Three nine-pin D-sub connectors join a laboratory positioning stage to its controller. This piece holds them at the front of the stage's base, where plugs are pushed in and pulled out by hand.

Requirements, in mm from the middle of its rear lower edge:

- It stands on a base plate that reaches 35 forward, and backs on to a pedestal with a wiring window 104 wide and 33 high.
- M4 screws come up through the base plate at x = ±63, 10 forward of the pedestal, and reach 6 into this piece.
- Connector centres: x = −40, 0 and 40, height 20. Each flange is 30.8 × 12.5 × 1 and seats from the front; the D-shaped body behind it is 19.2 × 10.6, with its corners rounded to 2.2.
- Each connector is held by two 4-40 jack posts 25 apart, with 6 long studs.
- Soldered leads must pass freely from connectors to window.
- Indoor use; 60 pieces a year.

This is a small box with an open back, milled from 6061-T6, tumbled and anodised. Sixty a year don't pay for a mould.

The front wall is 5 mm thick. A jack post's 6 mm stud passes the 1 mm connector flange, so the remaining 5 mm fills the wall's thread. Each cutout is 20 × 11.4 mm, which clears the connector's body by 0.4 mm all round, and its 3.2 mm corner radii suit a small end mill.

Behind the wall a room 116 × 22 mm and 15 deep lets the soldered leads spread toward the window. The cover is 136 mm long, so solid ends 10 mm thick remain. The M4 threads at x = ±63 run up the middle of these ends, with 3 mm of metal on either side.

The cover is 20 mm deep, well within the base plate's 35, and 42 high. An 8 mm bevel takes off the upper front edge.

The part in CadQuery (millimetres):

```python
"""Connector cover."""

import cadquery as cq

M4_D, M4_PITCH, M4_DRILL = 4, 0.7, 3.3
UNC4_D = 2.845  # 4-40 UNC of the D-sub jack posts
TAP_RUNOUT = 2  # pitches of drilled hole under a blind thread

COVER_L, COVER_D, COVER_H, COVER_BEVEL, COVER_R = 136, 20, 42, 8, 3
COVER_WALL, COVER_ROOM_L, COVER_ROOM_H, COVER_ROOM_R = 5, 116, 22, 4
COVER_SCREWS = [(-63, -COVER_D / 2), (63, -COVER_D / 2)]
DSUB_PITCH, DSUB_Z = 40, 20
DSUB_SPOTS = [(x, DSUB_Z) for x in (-DSUB_PITCH, 0, DSUB_PITCH)]
DSUB_POSTS = 25
DSUB_CUTOUT = (20, 11.4, 3.2)  # length, height, corner radius
JACK_SPOTS = [(x + dx, z) for x, z in DSUB_SPOTS for dx in (-DSUB_POSTS / 2, DSUB_POSTS / 2)]
COVER_TAP = 7.5

bevel = (
    cq.Workplane("YZ")
    .polyline([(-COVER_D, COVER_H - COVER_BEVEL), (COVER_BEVEL - COVER_D, COVER_H), (-COVER_D, COVER_H)])
    .close()
    .extrude(COVER_L, both=True)
)
room = (
    cq.Workplane("XZ")
    .center(0, DSUB_Z)
    .rect(COVER_ROOM_L, COVER_ROOM_H)
    .extrude(COVER_D - COVER_WALL)
    .edges("|Y")
    .fillet(COVER_ROOM_R)
)
cutouts = (
    cq.Workplane("XZ")
    .pushPoints(DSUB_SPOTS)
    .rect(DSUB_CUTOUT[0], DSUB_CUTOUT[1])
    .extrude(COVER_D)
    .edges("|Y")
    .fillet(DSUB_CUTOUT[2])
)
jack_holes = cq.Workplane("XZ").pushPoints(JACK_SPOTS).circle(UNC4_D / 2).extrude(COVER_D)

# Blind threads in the bottom face
threads = cq.Workplane("XY").pushPoints(COVER_SCREWS).circle(M4_D / 2).extrude(COVER_TAP)
drills = cq.Workplane("XY").pushPoints(COVER_SCREWS).circle(M4_DRILL / 2).extrude(COVER_TAP + TAP_RUNOUT * M4_PITCH)

cover = (
    cq.Workplane("XY")
    .box(COVER_L, COVER_D, COVER_H, centered=(True, True, False))
    .translate((0, -COVER_D / 2, 0))
    .edges("|Z and <Y")
    .fillet(COVER_R)
    .cut(bevel)
    .cut(room)
    .cut(cutouts)
    .cut(jack_holes)
    .cut(threads)
    .cut(drills)
)

result = cover
```
